The skeleton of a moving-coil meter: it carries magnet, iron ring and both bearings. Datum: the middle of the magnet, z along the coil's axis to the front.

- Magnet: 12 (x) x 5 (y) x 7 (z) mm, cemented in. Each of its y faces carries an iron pole shoe, 10 mm wide (x) and 7 mm high (z), out to a radius of 5.9 mm. It enters along -y with them, already inside the coil.
- Coil: 15.5 mm over its pivots. Its sides turn 45 degrees either way from the y axis, between radii of 6.3 and 7.0 mm.
- Hairsprings: 9 mm across, at z ±7.
- Iron ring: bore 15 mm, 8 mm long, centred, pushed on from the rear. No flux may pass from magnet to ring through this part.
- Bearing screws: M2 x 0.4 on the axis, threaded from z ±8.3 outward.
- Case: floor at z = 4 round a 19.2 mm bore, with 2 mm screws at x ±12.7.
- Load: up to 50 N rearward on the front screw, if the window is pushed in.
- 200,000 a year.

Zinc suits this: it is non-magnetic, and die casting gives pocket, posts, bridges and ears in one piece. All but the screw holes opens along y, so the die needs one pull, and the magnet enters the same way.

The loop is 5 mm deep. Its opening is 11.2 mm wide, 1.1 mm a side round the springs, and 16 mm between bridges, so the pivots pass with 0.25 mm at each end. The pocket leaves 0.05 mm a side for cement and has a 0.8 mm floor under the magnet's ends. The posts are rounded to 14.9 mm outside and centre the iron ring.

The bridges are 1.8 mm thick. With 50 N on the screw, a simply supported bridge sees 50 x 11.2/4 = 140 Nmm on 3 mm of width beside the hole, about 86 MPa, which zinc bears. The threads are drilled and tapped in line, and the ears' 2.2 mm holes are drilled too. The ears are 1.4 mm thick and undrafted, so they seat flat on the floor.

The part in FreeCAD (millimetres):

```python
"""Frame."""

import math

import FreeCAD as App
import Part
from FreeCAD import Vector

DRAFT = 1
CLEAR_D = 2.2
CORE_H = 7
MAGNET_W = 12
MAGNET_L = 5
YOKE_D, YOKE_WALL, YOKE_H = 17, 1, 8
CEMENT = 0.05  # a side
FRAME_W, OPENING, BRIDGE_Z, BRIDGE_T, FRAME_R, OPENING_R = 5, 11.2, 8, 1.8, 2, 0.6  # the pivots pass between the bridges as the coil goes in
SEAT_T, EAR_X, EAR_T = 0.8, 12.7, 1.4
BEARING_D = 2


def rounded_rectangle(width, height, radius, y):
    """A wire parallel to the XZ plane, centred on the Y axis."""
    x, z = width / 2, height / 2
    cx, cz = x - radius, z - radius
    mx, mz = cx + radius * math.sqrt(0.5), cz + radius * math.sqrt(0.5)
    curves = [
        Part.LineSegment(Vector(-cx, y, -z), Vector(cx, y, -z)),
        Part.Arc(Vector(cx, y, -z), Vector(mx, y, -mz), Vector(x, y, -cz)),
        Part.LineSegment(Vector(x, y, -cz), Vector(x, y, cz)),
        Part.Arc(Vector(x, y, cz), Vector(mx, y, mz), Vector(cx, y, z)),
        Part.LineSegment(Vector(cx, y, z), Vector(-cx, y, z)),
        Part.Arc(Vector(-cx, y, z), Vector(-mx, y, mz), Vector(-x, y, cz)),
        Part.LineSegment(Vector(-x, y, cz), Vector(-x, y, -cz)),
        Part.Arc(Vector(-x, y, -cz), Vector(-mx, y, -mz), Vector(-cx, y, -z)),
    ]
    return Part.Wire([curve.toShape() for curve in curves])


def drafted_block(width, height, length, draft, radius=0):
    """A block from the XZ plane toward -y that narrows by the draft angle on each side."""
    inset = length * math.tan(math.radians(draft))
    if radius:
        near = rounded_rectangle(width, height, radius, 0)
        far = rounded_rectangle(width - 2 * inset, height - 2 * inset, radius - inset, -length)
        return Part.makeLoft([near, far], True, True)
    x, z = width / 2, height / 2
    return Part.makeWedge(
        inset - x, -length, inset - z, -z, -x,
        x - inset, 0, z - inset, z, x,
    )


def magnet_pocket():
    """Open toward +y only: its floor and walls centre the magnet and its pole shoes in the air gap."""
    pocket = drafted_block(MAGNET_W + 2 * CEMENT, CORE_H + 2 * CEMENT, MAGNET_L + SEAT_T, -DRAFT / 2)
    pocket.rotate(Vector(0, 0, 0), Vector(0, 0, 1), 180)
    pocket.translate(Vector(0, -MAGNET_L / 2, 0))
    return pocket


def frame_casting():
    """A closed loop that holds the magnet and both bearings, with two ears; its sides are the yoke's pilot."""
    loop = drafted_block(YOKE_D, 2 * (BRIDGE_Z + BRIDGE_T), FRAME_W / 2, DRAFT, FRAME_R)
    loop = loop.cut(drafted_block(OPENING, 2 * BRIDGE_Z, FRAME_W / 2, -DRAFT, OPENING_R))
    frame = loop.fuse(loop.mirror(Vector(0, 0, 0), Vector(0, 1, 0)))

    # seats under the magnet's ends
    seat_x = (YOKE_D + OPENING) / 4
    for x in (seat_x, -seat_x):
        seat = drafted_block((YOKE_D - OPENING) / 2, CORE_H + 2 * SEAT_T, MAGNET_L / 2 + SEAT_T, DRAFT)
        seat.translate(Vector(x, 0, 0))
        frame = frame.fuse(seat)

    pilot = Part.makeCylinder(
        YOKE_D / 2 - YOKE_WALL - CEMENT, 3 * BRIDGE_Z, Vector(0, 0, -1.5 * BRIDGE_Z)
    )
    pilot.rotate(Vector(0, 0, 0), Vector(0, 0, 1), 90)  # seam clear of the frame's sides
    frame = frame.common(pilot)
    frame = frame.cut(magnet_pocket())

    # ears, without draft so that they seat flat
    r, z = FRAME_W / 2, YOKE_H / 2
    slot = Part.Wire([
        Part.LineSegment(Vector(-EAR_X, -r, z), Vector(EAR_X, -r, z)).toShape(),
        Part.Arc(Vector(EAR_X, -r, z), Vector(EAR_X + r, 0, z), Vector(EAR_X, r, z)).toShape(),
        Part.LineSegment(Vector(EAR_X, r, z), Vector(-EAR_X, r, z)).toShape(),
        Part.Arc(Vector(-EAR_X, r, z), Vector(-EAR_X - r, 0, z), Vector(-EAR_X, -r, z)).toShape(),
    ])
    ears = Part.Face(slot).extrude(Vector(0, 0, EAR_T))
    ears = ears.cut(
        Part.makeBox(MAGNET_W, 2 * FRAME_W, 4 * YOKE_H, Vector(-MAGNET_W / 2, -FRAME_W, -2 * YOKE_H))
    )
    return frame.fuse(ears).removeSplitter()


frame = frame_casting()
for x, diameter in ((0, BEARING_D), (-EAR_X, CLEAR_D), (EAR_X, CLEAR_D)):
    frame = frame.cut(Part.makeCylinder(diameter / 2, 3 * BRIDGE_Z, Vector(x, 0, -1.5 * BRIDGE_Z)))

result = frame
Part.show(result)
```
